A transfer cart's drive wheel hangs below two brackets, one before and one behind its axle. Please design that bracket; 240 are needed a year, four per cart.

Take x from the cart's centre line and z from the floor. It joins the main girder's side at x 475, z 320 to 570 (flat only from z 336 to 554, between corners of 16 mm radius), and to the side beam's back at x 937.5, z 450 to 570. The side beam's underside is at z 450, and the deck's underside at z 570. Two bearing pads sit beneath, tops at z 320, covering x 665 to 735 and x 884 to 954.

Each bracket takes 8 kN upward at x 710 and another 8 kN at x 909. Along the cart it takes 2 kN at each of these points. The 300 mm wheel turns below z 300.

Upward load alone would allow a thin plate. At the girder the moment is 8 x (0.235 + 0.434) = 5.4 kN m on the 218 mm that meet the girder's flat side, which gives 34 MPa at 20 mm thickness. The push along the cart decides: 2 x (0.235 + 0.434) = 1.3 kN m bends the plate across its thickness, if the girder alone has to hold it. At 20 mm that is 92 MPa; at 10 mm it would be about 370, beyond S235's yield. So the plate is 20 mm.

The outline follows its neighbours. It is 250 mm high at the girder, and its toe runs out to x 954 under the side beam, so that the outer pad is backed over its full width. Above z 450 it stops at the side beam's back.

A 100 mm hole at mid-span takes out 1.2 kg where bending is low. Everything is one laser-cut profile without bends or machining.

The part in build123d (millimetres):

```python
"""Axle bracket, drawn flat: X runs from the cart's centre line, Y is the height above the floor (the brief's z), Z the plate's thickness."""

from build123d import *

PLATE, THICK, SHEET = 10, 20, 2.5
DECK_W = 2000
DECK_Z = 580
LIP = 10  # the deck beyond the skirts
TOP = DECK_Z - PLATE
CHANNEL_H = 120
CHANNEL_W = 50
BAND_Z = TOP - CHANNEL_H
INSET = LIP + SHEET
FRAME_X = DECK_W / 2 - INSET  # tips of the side beams' flanges
BACK_X = FRAME_X - CHANNEL_W
GIRDER_X = 400
GIRDER_W = 150
GIRDER_H = 250
GIRDER_OUT = GIRDER_X + GIRDER_W / 2
GIRDER_Z = TOP - GIRDER_H
WHEEL_X = 810
HOUSING_AT = 100
FLOAT = 1
PAD_OUT = 45
PAD_XS = (WHEEL_X - HOUSING_AT, WHEEL_X + HOUSING_AT - FLOAT)
BRACKET_HOLE = 100

toe = PAD_XS[1] + PAD_OUT
with BuildPart() as bracket:
    with BuildSketch():
        Polygon((GIRDER_OUT, GIRDER_Z), (toe, GIRDER_Z), (toe, BAND_Z), (BACK_X, BAND_Z), (BACK_X, TOP), (GIRDER_OUT, TOP), align=None)
        with Locations(((GIRDER_OUT + BACK_X) / 2, BAND_Z)):
            Circle(BRACKET_HOLE / 2, mode=Mode.SUBTRACT)
    extrude(amount=THICK)

result = bracket.part
```
